The deck tops a welded 915 × 590 mm stand and carries a painting robot's pedestal inside a slewing bearing, in damp paint mist; 200 a year. From the bearing's axis, its fixed Ø366 ring has 16 M10 on Ø320 from 11.25°; the Ø250 pedestal foot has eight M12 on Ø200 from 22.5°, driven from below, and Ø8 dowels at radius 100 (135°) and 112 (315°); a gearmotor below, at x −290, has a Ø80 pilot and four M8 on Ø125 from 45°. Ø60 cable ways lie at radius 74 (±45°), Ø16 ones at radius 70 (210°, 240°), M12×1 switches at radius 258 (35°, 215°), M5 cover posts at (±425, 0) and (±380, ±62), M5 connector screws at (±66, 200 ± 22.5) and an M5 earth screw at (−100, 175); a crash tilts the pedestal with 2 kN m.

Bearing, pedestal and gearmotor must keep their places relative to one another, so one plate carries all three. It is 15.88 mm S235, laser-cut with the stand's outline and the cable ways.

Welding to the stand will warp it. The bearing's seat is therefore milled afterwards: Ø366.1 and 3 mm deep, which gives a flat face and centres the ring. The gearmotor's Ø80 seat is cut in the same set-up, so the gear centres stay true.

Under the recess 12.9 mm remain. That is 1.3 diameters of thread for the M10 screws. The pedestal's screws only pass through. In a crash the most loaded one carries about 4 × 2,000 / (8 × 0.2) = 5 kN, which an M12 bears easily.

The dowel holes are reamed through for a press fit. Their unequal radii let the pedestal go on one way only.

The model, in build123d:

```python
"""Deck."""

import math
from typing import NamedTuple
from build123d import *

PITCH = {3: 0.5, 4: 0.7, 5: 0.8, 6: 1, 8: 1.25, 10: 1.5, 12: 1.75, 16: 2}
TAP_DRILL = {3: 2.5, 4: 3.3, 5: 4.2, 6: 5, 8: 6.8, 10: 8.5, 12: 10.2, 16: 14}
CLEARANCE = {3: 3.4, 4: 4.5, 5: 5.5, 6: 6.6, 8: 9, 10: 11, 12: 13.5, 16: 17.5}
COUNTERBORE = {3: 6.5, 4: 8, 5: 10, 6: 11, 8: 15, 10: 18, 12: 20, 16: 26}
DRILL_POINT, PASSAGE_POINT = 140, 118
LEAD_IN = 0.5  # chamfer on seats, spigots and shaft ends
PRESS = 0.02  # comes off a seat that a bearing or dowel is pressed into
SLIP = 0.03  # comes on top of a hole that a dowel slides into


def top(z, x=0, y=0):
    return Plane((x, y, z), (1, 0, 0), (0, 0, 1))


def under(z, x=0, y=0):
    return Plane((x, y, z), (1, 0, 0), (0, 0, -1))


def polar(r, angle, about=(0, 0)):
    return about[0] + r * math.cos(math.radians(angle)), about[1] + r * math.sin(math.radians(angle))


def ring(d, count, start=0):
    return [polar(d / 2, start + 360 * k / count) for k in range(count)]


def grid(us, vs):
    return [(u, v) for u in us for v in vs]


def both(a):
    return -a, a


class Bolts(NamedTuple):
    """A set of screws. plane is the face of the tapped piece and looks toward the heads; grip lies under the heads."""
    plane: Plane
    spots: list
    m: float
    length: float
    grip: float
    kind: str = "ISO4762"
    through: float = 0  # the tapped wall, where the thread runs right through it
    passage: float = 0  # the depth to which a grease plug's hole is drilled on

    @property
    def tap_depth(self):
        return self.through or math.ceil(self.length - self.grip + 2 * PITCH[self.m])

    @property
    def drill_depth(self):
        return self.through or self.passage or math.ceil(self.tap_depth + 2.5 * PITCH[self.m])

    def seen_from(self, plane):
        """The same screws in the coordinates of a piece that stands on that plane."""
        return self._replace(plane=Plane(plane.location.inverse() * self.plane.location))

    def points(self, height=0):
        return [self.plane.from_local_coords((u, v, height)) for u, v in self.spots]


class Reamed(NamedTuple):
    """A set of reamed holes with a lead-in; the plane looks out of the piece."""
    plane: Plane
    spots: list
    d: float
    depth: float
    through: bool = False

    def seen_from(self, plane):
        return self._replace(plane=Plane(plane.location.inverse() * self.plane.location))


class Pins(NamedTuple):
    """A set of dowels, half in each piece. plane is the face of the piece that they are pressed into, and looks toward the piece that slides onto them."""
    plane: Plane
    spots: list
    d: float
    length: float

    def seats(self, through=0):
        return Reamed(self.plane, self.spots, self.d - PRESS, through or self.length / 2 + 1, bool(through))

    def holes(self, through=0):
        return Reamed(Plane(self.plane.origin, self.plane.x_dir, -self.plane.z_dir), [(u, -v) for u, v in self.spots], self.d + SLIP, through or self.length / 2 + 1, bool(through))


STAND_L, STAND_W = 915, 590
TUBE_R = 4.5
LEG_H = 358
FOOT_T = 12.7
DECK_T, RECESS, RECESS_PLAY = 15.88, 3, 0.1  # the deck is recessed after welding: the recess is flat and centres the bearing's fixed ring
DECK_Z = FOOT_T + LEG_H + DECK_T
UNDER_DECK, SEAT_Z, SEAT_T = DECK_Z - DECK_T, DECK_Z - RECESS, DECK_T - RECESS
SHEET = 1.52
COVER_POST_H, COVER_POSTS = 55, [(425, 0), (380, 62), (380, -62)]  # hex spacers
COVER_BOLTS = Bolts(top(DECK_Z + COVER_POST_H), [(s * x, s * y) for s in (1, -1) for x, y in COVER_POSTS], 5, 10, SHEET, "ISO7380")
POST_STUDS = Bolts(top(DECK_Z), COVER_BOLTS.spots, 5, 8, 0, through=DECK_T)
TARGET_R = 258
TARGET_ANGLE = 215
SENSOR_D = 12
SOCKET_R, SOCKET_ANGLES = 74, (45, -45)  # the robot's two cables rise straight to its sockets
CABINET_HOLE = 60
CABINET_HOLES = [polar(SOCKET_R, a) for a in SOCKET_ANGLES]
LOOP_HOLE, LOOP_HOLES = 16, [polar(70, a) for a in (210, 240)]  # two thinner leads
INLET_FACE = under(UNDER_DECK, 0, 200)
INLET_BOLTS = Bolts(INLET_FACE, grid(both(66), both(22.5)), 5, 16, 4, through=DECK_T)
LUG_T = 1
DECK_EARTH = Bolts(under(UNDER_DECK), [(-100, -175)], 5, 10, LUG_T, through=DECK_T)
SLEW_INNER_H = 58
SLEW_RACE = 366
SLEW_MODULE, SLEW_TEETH, BEAM_PINION_TEETH = 4, 121, 24
BEAM_DRIVE_X = -SLEW_MODULE * (SLEW_TEETH + BEAM_PINION_TEETH) / 2
SLEW_BOLTS = Bolts(top(SEAT_Z), ring(320, 16, 11.25), 10, 70, SLEW_INNER_H, through=SEAT_T)
BEAM_MOTOR_PILOT = 80
BEAM_MOTOR_BOLTS = Bolts(top(UNDER_DECK, BEAM_DRIVE_X), ring(125, 4, 45), 8, 30, DECK_T)
PED_FOOT_T = 15.5
PED_BOLTS = Bolts(under(SEAT_Z), ring(200, 8, 22.5), 12, 25, SEAT_T, through=PED_FOOT_T)
PED_PINS = Pins(top(SEAT_Z), [polar(100, 135), polar(112, 315)], 8, 24)  # one round and one diamond, for one way round only
STANDING = (Align.CENTER, Align.CENTER, Align.MIN)
CUT = Mode.SUBTRACT


def disc(plane, d, start, end, mode=Mode.ADD, spots=((0, 0),)):
    with Locations(*[plane.location * Pos(u, v, start) for u, v in spots]):
        Cylinder(d / 2, end - start, align=STANDING, mode=mode)


def rectangle(w, h, r=0, at=(0, 0)):
    with BuildSketch() as sketch, Locations(at):
        RectangleRounded(w, h, r) if r else Rectangle(w, h)
    return sketch.sketch


def polygon(corners, r=0):
    area = sum(a[0] * b[1] - b[0] * a[1] for a, b in zip(corners, corners[1:] + corners[:1]))
    with BuildSketch() as sketch:
        Polygon(*corners[::1 if area > 0 else -1], align=None)
        if r:
            fillet(sketch.vertices(), r)
    return sketch.sketch


def revolved(corners, plane=Plane.XY, blends=()):
    """(radius, z) corners turned about the plane's normal; blends are (corner, radius)."""
    with BuildPart() as body:
        with BuildSketch(Plane.XZ) as section:
            add(polygon(corners))
            for corner, r in blends:
                fillet(section.vertices().sort_by_distance((*corner, 0))[0], r)
        revolve(axis=Axis.Z)
    return body.part.moved(plane.location)


def seat(plane, d, depth, spots=((0, 0),)):
    """A bore with a lead-in."""
    with Locations(*[plane.location * Pos(u, v) for u, v in spots]):
        add(revolved([(0, 0), (d / 2 + LEAD_IN, 0), (d / 2, -LEAD_IN), (d / 2, -depth), (0, -depth)]), mode=CUT)


def point_of(d, angle=DRILL_POINT):
    return d / 2 / math.tan(math.radians(angle / 2))


def tapped(*sets):
    holes = []
    for bolts in sets:
        r, core, deep = bolts.m / 2, TAP_DRILL[bolts.m] / 2, bolts.drill_depth
        tip = point_of(2 * core, PASSAGE_POINT if bolts.passage else DRILL_POINT)
        floor = [(0, -deep)] if bolts.through else [(core, -bolts.tap_depth), (core, -deep), (0, -deep - tip)]
        hole = revolved([(0, 0), (r, 0), (r, -bolts.tap_depth), *floor])
        holes += [hole.moved(bolts.plane.location * Pos(u, v)) for u, v in bolts.spots]
    add(holes, mode=CUT)


def clearance(bolts, counterbore=0):
    """The holes that the screws pass, with a counterbore or spot face of that height."""
    disc(bolts.plane, CLEARANCE[bolts.m], 0, bolts.grip, CUT, bolts.spots)
    if counterbore:
        disc(bolts.plane, COUNTERBORE[bolts.m], bolts.grip, bolts.grip + counterbore, CUT, bolts.spots)


def reamed(*sets):
    """A blind hole is drilled 2 deeper than it is reamed."""
    for plane, spots, d, depth, through in sets:
        core = d / 2 - 0.1
        floor = [(0, -depth)] if through else [(core, -depth), (core, -depth - 2), (0, -depth - 2 - point_of(2 * core))]
        with Locations(*[plane.location * Pos(u, v) for u, v in spots]):
            add(revolved([(0, 0), (d / 2 + LEAD_IN, 0), (d / 2, -LEAD_IN), (d / 2, -depth), *floor]), mode=CUT)


def plate(outline, thickness, *holes):
    """A flat piece; holes are (diameter, spots) or outlines."""
    with BuildPart() as piece:
        with BuildSketch():
            add(outline)
            for hole in holes:
                if isinstance(hole, tuple):
                    with Locations(*hole[1]):
                        Circle(hole[0] / 2, mode=CUT)
                else:
                    add(hole, mode=CUT)
        extrude(amount=thickness)
    return piece.part


SENSOR_SPOTS = ring(2 * TARGET_R, 2, TARGET_ANGLE)
DECK_PLANE, DECK_TAPS = top(UNDER_DECK), (SLEW_BOLTS, POST_STUDS, INLET_BOLTS, DECK_EARTH)
CABLE_WAYS = (CABINET_HOLE, CABINET_HOLES), (LOOP_HOLE, LOOP_HOLES)

with BuildPart() as deck:
    add(plate(rectangle(STAND_L, STAND_W, TUBE_R), DECK_T, *CABLE_WAYS))
    seat(top(DECK_T), SLEW_RACE + RECESS_PLAY, RECESS)
    seat(top(DECK_T, BEAM_DRIVE_X), BEAM_MOTOR_PILOT, DECK_T)
    for bolts in (PED_BOLTS, BEAM_MOTOR_BOLTS):
        clearance(bolts.seen_from(DECK_PLANE))
    reamed(PED_PINS.seats(SEAT_T).seen_from(DECK_PLANE))
    tapped(*[bolts.seen_from(DECK_PLANE) for bolts in DECK_TAPS])
    disc(Plane.XY, SENSOR_D, 0, DECK_T, CUT, SENSOR_SPOTS)  # M12 x 1

result = deck.part
```
